The lower deck of a folding quadcopter body carries the electronics and ties four arm hinges together. Datum: body centre, x right, y to the tail, in mm.

- Hinge blocks, 27 wide and 36.5 long, end at (±54, -75.5) and (±57.5, 84); the arms point outward, 34° from x.
- Each block's M3 screws, as distance inward from that end / offset towards the waist: 3.5/9.5, 31.5/9.5, 3.5/-10, 22/-10. Its 2.5 mm dowels, at 9/5 and 32/-10, stand out 2.25.
- Tail hinges need a 6 mm key way at 24/2.2.
- M2.5 post screws: (±10.5, -125), (±31.5, -14), (±31.5, 32), (±13, 130.5).
- Controller: 30.5 x 30.5, M3, at (0, 9). Video transmitter: 20 x 20, M2, at (0, -71).
- Straps 18 wide at x = ±29, y = -29.5, 6.5 and 46.
- Each arm pulls about 320 N in the plate's plane.
- Boards must not short against it. 300 a year.

Boards sit directly over this deck, so I choose phenolic laminate, which insulates. Routing from sheet needs no tooling at 300 a year and cuts outline, screw holes and slots alike. The dowel holes are cut undersize and then reamed, as their fit leaves less than 0.02 mm of clearance, which a router can't hold.

The plate is 3 mm thick, so the dowels' 2.25 mm ends stay inside it. Across a 27 mm shoulder, less a screw hole and the key way, 320 N is about 6 MPa on average.

The outline follows the four hinge blocks and narrows to a 70 mm waist, with 10 mm radii where shoulders and waist meet. Strap slots are 19 x 3.5 mm and leave about 4 mm to the edge. Screw holes have clearance: 3.2 mm for M3, 2.7 mm for M2.5 and 2.2 mm for M2. Dowel holes are 2.52 mm, a close slip fit, because they and not the screws set the arms' direction. Two 6 mm holes let a key reach the tail hinges. The transmitter's pattern has a 6 mm hole in its middle and four slots round it.

The model, in FreeCAD:

```python
"""Bottom plate."""

import FreeCAD as App
import Part
from FreeCAD import Vector
from math import cos, radians, sin, tan

BOTTOM_T = 3
ARM_ANGLE = 34                                  # from the cross axis
NOSE_SHOULDER, TAIL_SHOULDER = (54, -75.5), (57.5, 84)
M2_CLEAR = 2.2
M25_CLEAR = 2.7
M3_CLEAR = 3.2
WAIST = 35
NOSE_EDGE = [(3.5, -121, 1.6), (7, -128.7, 2.5), (13.3, -128.7, 2.5), (21.5, -110, 4), (21.5, -92, 5)]
TAIL_EDGE = [(17, 134.5, 2), (9.5, 134.5, 2), (4, 126.5, 5)]
NOSE_NECK, TAIL_NECK, NECK_R = 18, 15.5, 4      # length of a shoulder's edge on the side away from the waist
SHOULDER_R, ARMPIT_R = 2.5, 10
POSTS = [(10.5, -125), (31.5, -14), (31.5, 32), (13, 130.5)]
STRAP_X, STRAP_YS, STRAP_SLOT = 29, (-29.5, 6.5, 46), (19, 3.5)
VIDEO_Y, VIDEO_PITCH, VIDEO_D = -71, 20, 6      # 20 x 20 M2 video transmitter pattern
VIDEO_SLOT_OFFSET, VIDEO_SLOT = 15, (20, 3.5)
STACK_Y, STACK_PITCH = 9, 30.5                  # 30.5 x 30.5 M3 controller stack
HOUSING_W = 27
JAW_SCREWS = [(-3.5, 9.5), (-31.5, 9.5)]        # the two toward the waist
WALL_SCREWS = [(-3.5, -10), (-22, -10)]
SHOULDER_SCREWS = JAW_SCREWS + WALL_SCREWS
DOWELS = [(-9, 5), (-32, -10)]                  # tie plate, root block and housing in line
DOWEL_SLIP = 2.52
PIVOT = (-24, 7.5)                              # the arm's fold axis; only its place along the arm is used here
KEY_AT, KEY_D = (PIVOT[0], 2.2), 6              # a key reaches the tail's hinge pins from below


def rounded(corners):
    """A face through corners (x, y, radius)."""
    points = [Vector(x, y, 0) for x, y, r in corners]
    arcs = []
    for i, (x, y, r) in enumerate(corners):
        corner = points[i]
        back = (points[i - 1] - corner).normalize()
        ahead = (points[(i + 1) % len(points)] - corner).normalize()
        inward = (back + ahead).normalize()
        half = back.getAngle(ahead) / 2
        reach = r / tan(half)
        arcs.append((corner + back * reach, corner + inward * (r / sin(half) - r), corner + ahead * reach))
    edges = []
    for i, (start, middle, end) in enumerate(arcs):
        edges.append(Part.LineSegment(arcs[i - 1][2], start).toShape())
        edges.append(Part.Arc(start, middle, end).toShape())
    return Part.Face(Part.Wire(edges))


def both_sides(points):
    return [*points, *[(-x, *rest) for x, *rest in reversed(points)]]


def on_shoulder(shoulder, along, across):
    """A point on the right side: along the arm from a shoulder's end, and across it toward the waist."""
    end = 1 if shoulder[1] > 0 else -1
    c, s = cos(radians(ARM_ANGLE)), sin(radians(ARM_ANGLE))
    return shoulder[0] + along * c + across * s, shoulder[1] + end * (along * s - across * c)


def shoulder_edge(shoulder, neck):
    """A shoulder's corners, from its neck round to the waist."""
    half = HOUSING_W / 2
    armpit = (WAIST - on_shoulder(shoulder, 0, half)[0]) / cos(radians(ARM_ANGLE))
    corners = [(-neck, -half, NECK_R), (0, -half, SHOULDER_R), (0, half, SHOULDER_R), (armpit, half, ARMPIT_R)]
    return [(*on_shoulder(shoulder, along, across), r) for along, across, r in corners]


def holes(points, diameter):
    return [Part.makeCylinder(diameter / 2, BOTTOM_T, Vector(x, y, 0)) for x, y in points]


def grid(y, pitch):
    """The corners of a square pattern centred on (0, y)."""
    return [(i * pitch / 2, y + j * pitch / 2) for i in (-1, 1) for j in (-1, 1)]


def slot(x, y, length, width, angle):
    """A cutter for a slot of this overall length, turned by angle from the x axis."""
    a, r = (length - width) / 2, width / 2
    outline = Part.Wire([
        Part.LineSegment(Vector(-a, -r, 0), Vector(a, -r, 0)).toShape(),
        Part.Arc(Vector(a, -r, 0), Vector(a + r, 0, 0), Vector(a, r, 0)).toShape(),
        Part.LineSegment(Vector(a, r, 0), Vector(-a, r, 0)).toShape(),
        Part.Arc(Vector(-a, r, 0), Vector(-a - r, 0, 0), Vector(-a, -r, 0)).toShape(),
    ])
    cutter = Part.Face(outline).extrude(Vector(0, 0, BOTTOM_T))
    cutter.rotate(Vector(0, 0, 0), Vector(0, 0, 1), angle)
    cutter.translate(Vector(x, y, 0))
    return cutter


PLATE_EDGE = both_sides(NOSE_EDGE + shoulder_edge(NOSE_SHOULDER, NOSE_NECK)
                        + shoulder_edge(TAIL_SHOULDER, TAIL_NECK)[::-1] + TAIL_EDGE)
SHOULDER_HOLES = both_sides([on_shoulder(s, *p) for s in (NOSE_SHOULDER, TAIL_SHOULDER) for p in SHOULDER_SCREWS])
DOWEL_HOLES = both_sides([on_shoulder(s, *p) for s in (NOSE_SHOULDER, TAIL_SHOULDER) for p in DOWELS])
POST_HOLES = both_sides(POSTS)


def plate_blank():
    """The outline, with the holes for hinge and post screws and the strap slots."""
    blank = rounded(PLATE_EDGE).extrude(Vector(0, 0, BOTTOM_T))
    cutters = holes(SHOULDER_HOLES, M3_CLEAR) + holes(POST_HOLES, M25_CLEAR)
    cutters += [slot(x, y, *STRAP_SLOT, 90) for x, y in both_sides([(STRAP_X, y) for y in STRAP_YS])]
    return blank.cut(cutters)


cutters = holes([(0, VIDEO_Y)], VIDEO_D)
cutters += holes(grid(VIDEO_Y, VIDEO_PITCH), M2_CLEAR)
for side in (-1, 1):
    cutters.append(slot(side * VIDEO_SLOT_OFFSET, VIDEO_Y, *VIDEO_SLOT, 90))
    cutters.append(slot(0, VIDEO_Y + side * VIDEO_SLOT_OFFSET, *VIDEO_SLOT, 0))
cutters += holes(grid(STACK_Y, STACK_PITCH), M3_CLEAR)
cutters += holes(DOWEL_HOLES, DOWEL_SLIP)
cutters += holes(both_sides([on_shoulder(TAIL_SHOULDER, *KEY_AT)]), KEY_D)

result = plate_blank().cut(cutters)
Part.show(result)
```
